A steel cage for sea instruments carries plastic clamps on its side bars. This part joins one end of a clamp to an upright bar.

Datum: the bar's axis.
- The bar is round, 10 mm, of stainless steel 316. The part is fixed to it for good.
- The clamp has an upper and a lower half, 35 mm wide along the cage. Their ends start 7 mm inboard of the datum.
- An M6 bolt, parallel to the bar and 13 mm inboard, draws the halves together on this part with 550 N. The gap between them can be made anything from 3 to 6 mm.
- The weight must rest on the part, not hang on friction: 110 N in the worst snatch.
- The part may end up 2 mm out of place along or across the cage, and the bolt must still go in.
- Used in sea water.
- 120 a year.

The part has to sit round a bar, let a bolt pass and give the clamp something flat to stand on. One flat plate with an open slot does all three, so it is laser-cut from 4 mm stainless 316 and welded to the bar.

The slot is 10.4 mm wide. Its round end fits the 10 mm bar and locates the plate for welding. The same width leaves the M6 bolt 2.2 mm each way along the cage, and the open end lets it shift across.

The plate is 35 mm wide, like the clamp, which leaves two prongs of 12.3 mm. They reach 18 mm inboard, 5 mm past the bolt's axis, so the clamp grips them on both sides of it. The weld holds them only as far as the bar's sides, level with its axis. With the 110 N at the very tips, 18 mm from there, the prongs bend at 110 × 18 / 66 = 30 MPa, far below yield.

The part in CadQuery (millimetres):

```python
"""Seat fork."""

import cadquery as cq

ROD = 10
SEAT_T, FORK_TIP, FORK_BACK, FORK_SLOT = 4, 18, 10, 10.4
CLAMP_T = 35

# Its slot takes the upright bar and the clamp's bolt; the clamp's two halves grip its prongs
slot = (
    cq.Workplane("XY")
    .center(0, FORK_TIP - ROD / 2)
    .slot2D(2 * FORK_TIP, FORK_SLOT, 90)
    .extrude(SEAT_T)
)

result = (
    cq.Workplane("XY")
    .center(0, (FORK_TIP - FORK_BACK) / 2)
    .rect(CLAMP_T, FORK_TIP + FORK_BACK)
    .extrude(SEAT_T)
    .edges("|Z")
    .fillet(3)
    .cut(slot)
)
```
